This shaft couples an upright motor to the pinion of a right-angle gearbox at the hip of a walking frame. Heights are from the apex of the bevel gears. The pinion, bore 8 mm, fills 14.5 to 31.5 with a cross pin of 3 mm at 25, and a shim lies above it. Two 6900 bearings (10 × 22 × 6) sit at 32 to 38 and 48 to 54; both are pressed on from the pinion's end. The motor's 8 mm shaft, with a flat, comes down to 59, and the motor's face is at 79. A key can reach a screw at 68 from the side. Everything above the bearings must pass a 19.5 mm hole. Torque peaks at 1.6 N m and reverses with each step. The yearly need is 80.

Everything is round and on one axis, so the part is turned from heat-treated 42CrMo4 bar. The motor's bore is cut with the shaft held in a collet on its bearing seat, which keeps the two in line.

From the pinion up, the diameters are 8, 10, 13 and 17 mm. The 13 mm shoulder stops the upper bearing. The 10 mm seat ends 0.2 mm inside the lower bearing's face, so the press sleeve's nose lands on the shaft's step and the bearing stops in its place.

The hub's 17 mm passes the 19.5 mm hole and leaves a 4.5 mm wall round the bore, enough thread for an M4 set screw on the motor's flat. The bore goes down to 58, which clears the motor shaft by 1 mm. At the pinion, 1.6 N m across the 8 mm diameter puts 200 N on each end of a 3 mm pin, or 28 MPa in shear.

The part in build123d (millimetres):

```python
"""Input shaft."""

from build123d import *

SLIP = 0.02
LEAD_IN = 0.5
SEAT = 0.01
BEARINGS = {"698": (8, 19, 6), "6900": (10, 22, 6), "6903": (17, 30, 7), "6805": (25, 37, 7)}
MOTOR_Z = 79
MOTOR_SHAFT = 8
MOTOR_SHAFT_L = 20
SET_SCREW_Z = 68
INPUT_BEARING_Z, HUB_D, HUB_Z = (32, 48), 17, (55.5, 75)
BEVEL_PIN = 3
PINION_FRONT = 14.5
PINION_PIN = 25
UP = (Align.CENTER, Align.CENTER, Align.MIN)
DOWN = (Align.CENTER, Align.CENTER, Align.MAX)


def barrel(d, z0, z1, mode=Mode.ADD, at=(0, 0)):
    """A round boss, or a bore, along z."""
    with Locations((*at, z0)):
        Cylinder(d / 2, z1 - z0, align=UP, mode=mode)


def holes(plane, points, d, depth, sink=0):
    """Holes from a face inward; sink is the diameter of a 90 degree countersink."""
    with Locations(plane), Locations(*points):
        Cylinder(d / 2, depth, align=DOWN, mode=Mode.SUBTRACT)
        if sink:
            Cone(d / 2, sink / 2, (sink - d) / 2, align=DOWN, mode=Mode.SUBTRACT)


def rims(part, *circles):
    """The round edges about the z axis, each given as (diameter, z)."""
    return [e for e in part.edges().filter_by(GeomType.CIRCLE) for d, z in circles if abs(2 * e.radius - d) < 1e-3 and (e.arc_center - Vector(0, 0, z)).length < 1e-3]


top = INPUT_BEARING_Z[1] + BEARINGS["6900"][2]
with BuildPart() as part:
    barrel(8 - SLIP, PINION_FRONT, top)
    barrel(10 + SEAT, INPUT_BEARING_Z[0] + 0.2, top)
    barrel(13, top, HUB_Z[0])
    barrel(HUB_D, *HUB_Z)
    barrel(MOTOR_SHAFT + SLIP, MOTOR_Z - MOTOR_SHAFT_L - 1, HUB_Z[1], Mode.SUBTRACT)
    chamfer(rims(part, (8 - SLIP, PINION_FRONT), (10 + SEAT, INPUT_BEARING_Z[0] + 0.2), (HUB_D, HUB_Z[1]), (MOTOR_SHAFT + SLIP, HUB_Z[1])), LEAD_IN)
    holes(Plane((HUB_D / 2, 0, SET_SCREW_Z), z_dir=(1, 0, 0)), [(0, 0)], 4, HUB_D / 2)
    holes(Plane((0, 5, PINION_PIN), z_dir=(0, 1, 0)), [(0, 0)], BEVEL_PIN - SEAT, 10)

result = part.part
```
